We need 1,500 shelves a year to carry the oil tank inside the head of a workshop press, between two upright plates whose inner faces lie 71.35 mm in front of and behind the tank's axis. Measured from that axis, the tank's flat base has M6 threads 40 mm to each side and 25 mm behind, a drain plug with a 19 mm head 30 mm behind, and a pipe elbow 48 mm in front, 22 mm across its corners, whose outlet nut points right, reaches 30 mm that way and lies at least 11 mm below the base. The tank weighs about 3 kg full, is lowered in from above with its elbow already fitted, and must be drained from below; the room is damp and some oil will drip.

The load is only 30 N, so the openings decide the shape. I use S235 plate, 4.76 mm thick, laser-cut to 110 x 142.7 mm. The long way just fills the gap between the head plates, and both ends are welded to them.

The elbow is on the tank when it goes in, so its window must pass the sideways nut as well as the body. It is 56 x 28 mm, set 10 mm to the right of the elbow: 8 mm to spare beyond the nut and at least 3 mm in front and behind. Once down, the nut lies clear under the plate.

A 24 mm hole leaves 2.5 mm round the drain plug's head. Two 6.6 mm holes take the M6 bolts, with their centres 15 mm from the edges.

Beside the window 54 mm of plate is left. Even with the midspan moment there, 30 N x 143 mm / 4, the stress is 5 MPa. The shelf is tumbled before it is welded in, and powder coated afterwards with the whole frame, since welding would burn the coat off its ends.

The part in OpenSCAD (millimetres):

```openscad
// Tank shelf.

$fn = 96;

SIDES = [-1, 1];
CLEARANCE_M6 = 6.6;  // ISO 273 hole for metric screws
THIN = 4.76;
MEDIUM = 6.35;
LEG_GAP = 130;
LEG_IN = LEG_GAP / 2;
LEG_OUT = LEG_IN + MEDIUM;
TANK_SHELF_W = 110;
ELBOW_WINDOW_X = 10;
ELBOW_WINDOW = [56, 28, 4];  // width, height, corner radius
LINK_Y = -51;
LEVER_ARM = 27;
PUMP_Y = LINK_Y + LEVER_ARM;
TANK_SIDE = -24;
SUCTION_Y = PUMP_Y + TANK_SIDE;
DRAIN_Y = 30;
DRAIN_WINDOW = 24;
TANK_SCREWS = [for (s = SIDES) [s * 40, 25]];

// Round holes, to be cut from a profile.
module holes(d, places) {
    for (p = places)
        translate(p)
            circle(d = d);
}

module rounded_rectangle(w, h, r) {
    offset(r = r)
        square([w - 2 * r, h - 2 * r], center = true);
}

module shelf() {
    translate([0, 0, -THIN])
        linear_extrude(height = THIN)
            difference() {
                square([TANK_SHELF_W, 2 * LEG_OUT], center = true);
                translate([ELBOW_WINDOW_X, SUCTION_Y])
                    rounded_rectangle(ELBOW_WINDOW[0], ELBOW_WINDOW[1], ELBOW_WINDOW[2]);
                holes(CLEARANCE_M6, TANK_SCREWS);
                holes(DRAIN_WINDOW, [[0, DRAIN_Y]]);
            }
}

shelf();
```
